Cross axles in a toy car turn in plain holes and need a stop that keeps them from wandering endways.

- Axle: 4.7 mm over its four tips, arms 1.87 mm thick.
- The stop slides on by hand, stays by friction, and comes off again without tools.
- It turns with the axle and rubs against flat faces of ABS or acetal at up to 1,170 rpm.
- In the tightest place it lies between two faces 8.2 mm apart, and should take up most of that.
- The faces have pin holes with 6.0 mm recesses; the stop must bear outside these. The steering servo's face has a 6.6 mm bearing hole instead, and the stop must bear outside that too.
- End thrust: 3 N, from a front wheel in a turn.
- Seven to a car, so 350,000 a year.

Acetal slides well on ABS, bears light rubbing on acetal, and springs back after many fittings, so the stop is one acetal moulding.

It is 7.8 mm long, which leaves 0.4 mm of float in the 8.2 mm gap. Flanges of 7.4 mm at both ends reach past the 6.0 mm recesses, so 0.7 mm of rim bears on the flat. Round the servo's 6.6 mm hole only 0.4 mm is left, and notches would break it, so the flange without notches goes on that side. Between them a 6.2 mm waist leaves 0.77 mm of wall over the axle's tips and gives fingers something to pull.

The cross hole is 4.66 mm, a light 0.04 mm press. A slit 1 mm wide and 5 mm long through both sides of the waist lets it open, so size errors change the grip less.

Four notches in one flange leave it cross-shaped. Two mould halves form the waist and slits, and a cross-shaped core enters from each end.

CAD program (CadQuery, mm):

```python
"""Bush."""

import cadquery as cq

PITCH = 8.0
WIDE, THICK = 7.4, 7.8  # the bush across its flanges, and along its axle
PIN_SLOT = 1.0
CROSS, CROSS_ARM, CROSS_CORNER = 4.66, 1.83, 0.5  # the hole that grips the axle: over its tips, across an arm, and the radius of its inner corners
BUSH_WAIST, BUSH_FLANGE = 6.2, 1.1


def cross_hole(length=PITCH):
    start = cq.Workplane("YZ", origin=(-length / 2, 0, 0))
    return (
        start.rect(2 * CROSS, CROSS_ARM).extrude(length)
        .union(start.rect(CROSS_ARM, 2 * CROSS).extrude(length))
        .edges("|X")
        .edges(cq.selectors.BoxSelector((-length, -CROSS_ARM, -CROSS_ARM), (length, CROSS_ARM, CROSS_ARM)))
        .fillet(CROSS_CORNER)
        .intersect(start.circle(CROSS / 2).extrude(length))
    )


def spool():
    """A bush's body along X, with its cross hole and the slits that let it spring."""
    end, waist = THICK / 2, THICK / 2 - BUSH_FLANGE
    return (
        cq.Workplane("XZ")
        .polyline([(-end, 0), (-end, WIDE / 2), (-waist, WIDE / 2), (-waist + 0.2, BUSH_WAIST / 2),
                   (waist - 0.2, BUSH_WAIST / 2), (waist, WIDE / 2), (end, WIDE / 2), (end, 0)])
        .close()
        .revolve(360, (0, 0, 0), (1, 0, 0))
        .cut(cross_hole())
        .cut(cq.Workplane("XY").slot2D(2 * waist - 0.6, PIN_SLOT).extrude(WIDE, both=True))
    )


notches = (
    cq.Workplane("YZ", origin=(THICK / 2, 0, 0))
    .rarray(WIDE - 0.8, WIDE - 0.8, 2, 2)  # four notches in one flange
    .rect(2.2, 2.2)
    .extrude(-BUSH_FLANGE - 0.1)
)
bush = spool().cut(notches)

result = bush
```
